- Opens the cap valve of an inverted water bucket when the bucket is set on its tank.
- Datum: valve axis, z up, with the valve held open; mm.
- Cap: guide bore 6.3 to 6.5, from z −7 to −1.6. Below it a spout of 32 bore ends at z −26.
- Rubber poppet: 36 across, 5 thick, 4 bore. Open, its underside is at z 5.4; shut, it rests on the cap 7 lower.
- Spring: 8 outside, 6.8 inside, under the guide. It is 8 long and presses 4.2 N when open, and 1.75 N at 15 long when shut.
- Tank post: 3.9 across, pushes up at z −17.
- Shut, the plunger must stay inside the spout, where a table cannot push it.
- Drinking-quality water, up to 35 °C.
- 3,000 a year.

Only a few newtons act here, so a small PP moulding is enough, and it does not rust in water. It parts along its axis, which frees foot, neck and barb without slides.

The 6 mm stem runs in the guide with 0.3 to 0.5 mm of play, loose enough not to stick. Its foot, 11 mm across and 2 mm thick, carries the 8 mm spring and gives the post a broad target. When the valve shuts, the foot drops to z −24, 2 mm inside the spout.

At z 5.4 the stem steps down to a 4 mm neck. That shoulder lifts the poppet, and a 5.4 mm barb above pulls it down again. The barb is smaller than the guide bore, so the plunger goes in from below with its spring, and the rubber poppet is then pressed over the barb from inside the cap.

CAD program (CadQuery, mm):

```python
"""Valve plunger. Its shoulder lifts the poppet; shut, its foot stands 2 inside the spout."""

import cadquery as cq

SQUEEZED = 1.6
VALVE_LIFT = 7
STEM_D, PLUNGER_FOOT, SPRING_FOOT, POPPET_T = 6, -17, -15, 5
VALVE_SEAL = (36, 4)

seat, r, neck = VALVE_LIFT - SQUEEZED, STEM_D / 2, VALVE_SEAL[1] / 2
top = seat + POPPET_T
plunger = (
    cq.Workplane("XZ")
    .polyline([(0, PLUNGER_FOOT), (5.5, PLUNGER_FOOT + 0.1), (5.5, SPRING_FOOT - 0.05), (r, SPRING_FOOT),
               (r, seat), (neck, seat), (neck, top), (neck + 0.7, top), (1.5, top + 3), (0, top + 3)])
    .close()
    .revolve(360, (0, 0, 0), (0, 1, 0))
)

result = plunger
```
